On a palletizer, a bridge runs on two profile rails along the top of a welded tower. The left rail is the reference: it must lie straight although the tower's beams warp in welding. This part is the seat between beam and rail.

- The beam is 150 mm wide and flat to a few millimetres only. The seat is welded to it.
- The rail is 23 mm wide and 2,520 long, and rests on two equal seats end to end. Its underside must be 10 mm above the beam.
- The rail takes M6 screws on a 60 mm grid that starts 30 mm from its end. They reach 7 mm below its underside.
- Sideways force on the rail is up to 1,800 N. The fitter must be able to set the rail straight without measuring.
- The guide blocks overhang the rail to 24 mm from its centre line, 5.5 mm above its underside.
- Needed: 80 a year.

No strip stays true once it is welded to a long beam, so the accuracy has to come afterwards. I saw 40 x 14 mm flat bar in S235 to 1,260 mm, half the rail, weld it on, and mill it in place down to 10 mm.

The cut stops 11.5 mm from the centre line, half the rail's width. That leaves a shoulder 8.5 mm wide and 4 high along one edge. The fitter pushes the rail against it while tightening the screws, so the rail takes its straightness from the milled edge. At 4 mm the shoulder passes 1.5 mm under the guide blocks. But the bar follows the beam and the cut doesn't: over a hump of 2 mm the shoulder would stand 6 mm high and foul the blocks by 0.5 mm. So its top is milled in the same setting, wherever it stands more than 4 mm above the seat.

Eleven M6 threads at 120 mm pitch use every second hole of the rail. They are drilled and tapped after welding too, so they match the milled edge. The 10 mm left under the rail takes the screws' full 7 mm.

The model, in OpenSCAD:

```openscad
// Y datum pad.

$fn = 96;

RAIL_PITCH = 120;  // every second hole of the 60 grid
PAD_T = 10;
RAIL_W = 23;
PAD_W = 40;
PAD_STOCK = 14;
Y_RAIL = 2520;
Y_PAD = Y_RAIL / 2;  // a Y rail lies on two pads, end to end
eps = 0.01;

module rail_holes(length) {
    count = floor((length - 40) / RAIL_PITCH);
    for (k = [0 : count])
        translate([(k - count / 2) * RAIL_PITCH, 0, -eps])
            cylinder(d = 6, h = PAD_T + 2 * eps);
}

module pad(length) {
    difference() {
        translate([-length / 2, -PAD_W / 2, 0])
            cube([length, PAD_W, PAD_STOCK]);
        // rail seat, with a shoulder along +y
        translate([-length / 2 - eps, -PAD_W / 2 - eps, PAD_T])
            cube([length + 2 * eps, (PAD_W + RAIL_W) / 2 + eps, PAD_STOCK - PAD_T + eps]);
        rail_holes(length);
    }
}

pad(Y_PAD);
```
